- Ties a magnet's armature to the plastic carrier that it moves. The armature pulls the carrier down through this part with up to 16.4 N, 500,000 times.
- Positions count from the armature's middle, along the direction of insertion.
- The armature is 13 mm thick, with a slot through it 4.25 mm wide and 0.9 mm high.
- The carrier's two cheeks stand outside it. Their outer faces are at ±8.05 mm, and their slots are 4.25 × 1.05 mm.
- It goes in from one side, through an opening of 6.5 × 1.6 mm, by a plain push, and then must not come out by itself.
- Return springs stand on the same line and begin 10.2 mm from the middle on both sides.
- Cabinet air up to 40 °C, sometimes humid.
- 100,000 pieces a year.

A plain pin would need a second piece to keep it in. I make a flat key that locks itself: a head at one end, and two prongs with barbs at the other. It is stamped from 0.8 mm stainless spring steel, which needs no plating in humid air, and it has no bends.

The body is 4 mm wide for the 4.25 mm slots. A 1.4 mm slit leaves two prongs 1.3 mm wide. The barbs measure 5 mm across, so each prong bends in by 0.375 mm on its way through. Over a free length of 15.35 mm that gives 3 × 190,000 × 1.3 × 0.375 / (2 × 15.35²) = 590 MPa, which this steel springs back from. With half the length it would be four times as much.

Head and barbs stand 16.35 mm apart over cheeks of 16.1 mm, so the barbs are free to spring out. The head is 6 mm wide, to pass the opening. Both ends stop 9.2 mm from the middle, 1 mm short of the springs.

The load is small. It bends the key across its 0.8 mm thickness, between cheeks whose middles stand 14.8 mm apart. At worst it spreads evenly over the armature's 13 mm, and the moment is 16.4 / 2 × (14.8 / 2 − 13 / 4) = 34 N·mm. The two prongs have a section modulus of 2 × 1.3 × 0.8² / 6 = 0.277 mm³, so that is about 120 MPa, which hard-rolled spring steel bears 500,000 times with ease. Shear is only 16.4 N / (2 × 2 × 1.3 × 0.8 mm²) = 4 MPa.

The model, in build123d:

```python
"""Armature retainer."""

from build123d import *

PLAY = 0.25
BARB = 0.5
CORE_T = 13
STACK_PLAY = 0.5
KEY_W = 4
KEY_T = 0.8
KEY_HEAD = 1
KEY_SLIT = 1.4
SADDLE_T = 1.3
SADDLE_W = CORE_T + STACK_PLAY + 2 * SADDLE_T


def key_outline():
    """A head, and two prongs whose barbs spring out behind the carrier's far cheek."""
    x, y = KEY_W / 2, (SADDLE_W + PLAY) / 2
    half = [(KEY_SLIT / 2, y - KEY_HEAD), (KEY_SLIT / 2, -y - KEY_HEAD), (x - PLAY, -y - KEY_HEAD), (x + BARB, -y - PLAY), (x + BARB, -y),
            (x, -y), (x, y), (x + KEY_HEAD, y), (x + KEY_HEAD, y + KEY_HEAD)]
    return half + [(-x, y) for x, y in reversed(half)]


with BuildPart() as key:
    with BuildSketch():
        Polygon(*key_outline(), align=None)
    extrude(amount=KEY_T / 2, both=True)

result = key.part
```
